Ten a year: a rod of fixed length that joins a lever to the near end of a wire frame, pulling it down through clay and pushing it back up, 23 times a minute in a gritty hall. The two pins are 518.5 mm apart, and on each sits a steel eye whose neck, 26 mm wide and 25 mm thick, ends 42 mm from its pin with a 12 mm hole, 17 mm deep, along the rod's axis; both joints are permanent. The rod pulls about 0.9 kN in a normal cut, and a jam can put 2.5 kN on it in either direction.

The load is small, so the joints decide the size. A 25 mm bright bar in S355 fills the eyes' necks and gives the weld a full shoulder. Under 2.5 kN the bar sees 5 MPa and the weld's ring of 314 mm² 8 MPa. As a strut 518 mm long it would buckle only at about 150 kN, so pushing is no concern.

The body is 434.5 mm between shoulders, which is the pins' distance less the two necks. Each end has a spigot of 11.95 mm, 12 mm long. It centres the rod in the eye and leaves 5 mm of the hole free, so the shoulder always seats first and sets the length.

Both shoulders have a 5 mm bevel at 45 degrees for a butt weld, which can be ground or left flush with the bar. Only the ends are machined.

The part in CadQuery (millimetres):

```python
"""Push rod."""

from math import cos, dist, radians, sin
import cadquery as cq


def polar(centre, radius, angle):
    return centre[0] + radius * cos(radians(angle)), centre[1] + radius * sin(radians(angle))


PLAY = 0.1
EDGE = 0.8  # lead-in chamfer of turned pieces
LEVER = (463, 396)
LEVER_R = 310
LEVER_TURN = 160
LEVER_PIN = polar(LEVER, LEVER_R, LEVER_TURN)
ROD_D = 25
EYE_NECK = 42
ROD_SPIGOT = 12
WELD_BEVEL = 5  # on the rods' shoulders; the butt weld to the eye fills it flush
CUT_X = 316
YOKE_PIN = (CUT_X, 1000)

length = round(dist(LEVER_PIN, YOKE_PIN) - 2 * EYE_NECK, 2)

# The spigot at each end goes into a rod eye.
spigots = (
    cq.Workplane("XY", origin=(0, 0, -ROD_SPIGOT))
    .circle((ROD_SPIGOT - PLAY / 2) / 2)
    .extrude(length + 2 * ROD_SPIGOT)
    .faces("<Z or >Z")
    .edges()
    .chamfer(EDGE)
)

rod = (
    cq.Workplane("XY")
    .circle(ROD_D / 2)
    .extrude(length)
    .faces("<Z or >Z")
    .edges()
    .chamfer(WELD_BEVEL)
    .union(spigots)
)

result = rod
```
